Closing the rear of a gripper's air cylinder is this part's job, at up to 7 bar. It sits in a 21 mm bore that begins 7 mm inside the body's rear face, where a short cone leads down to 20.6 mm. A 1 mm thick circlip holds it, in a groove whose outer side lies 1.5 mm inside the same face, and an 18 × 1.5 mm O-ring must seal it against the bore. Whenever the gripper closes without a part, the piston's 12 mm boss comes to rest on its inner face with up to 165 N. It must come out for service; 300 a year, indoor use with filtered air.

Air at 7 bar on a 21 mm circle pushes with 0.7 × 346 = 242 N, more than the piston's 165 N, and the circlip takes each in turn. A plain disc is enough, turned from 6061-T6 bar and anodised.

- **Thickness:** 7 − 1.5 − 1 = 4.5 mm, which fills the space between the end of the bore and the circlip.
- **Diameter:** 20.94 mm, an easy sliding fit in the 21 mm bore.
- **Seal:** the groove's root is 18.6 mm, so the 1.5 mm ring is pressed into 1.2 mm, a squeeze of 20%. The groove is 2 mm wide and leaves a 1.25 mm land on each side.
- **Edges:** 0.2 mm chamfers lead the disc in. They also let it be pushed slightly into the cone while the circlip springs home.

Both faces are alike, so it cannot be fitted the wrong way round.

The part in CadQuery (millimetres):

```python
"""End cap."""

import cadquery as cq

BODY_L = 50.5
SEAT_Y = 43.5
CLIP_EDGE = 1.5
CLIP_T = 1
CAP_D, CAP_T, CAP_EDGE = 20.94, BODY_L - CLIP_EDGE - CLIP_T - SEAT_Y, 0.2  # it bears on the circlip, and gives into the cone to let that in
CAP_GROOVE_D = 18.6
CAP_GROOVE_W = 2

groove = (
    cq.Workplane("XY")
    .workplane(offset=(CAP_T - CAP_GROOVE_W) / 2)
    .circle(CAP_D)
    .circle(CAP_GROOVE_D / 2)
    .extrude(CAP_GROOVE_W)
)

cap = (
    cq.Workplane("XY")
    .circle(CAP_D / 2)
    .extrude(CAP_T)
    .edges("%CIRCLE")
    .chamfer(CAP_EDGE)
    .cut(groove)
)

result = cap
```
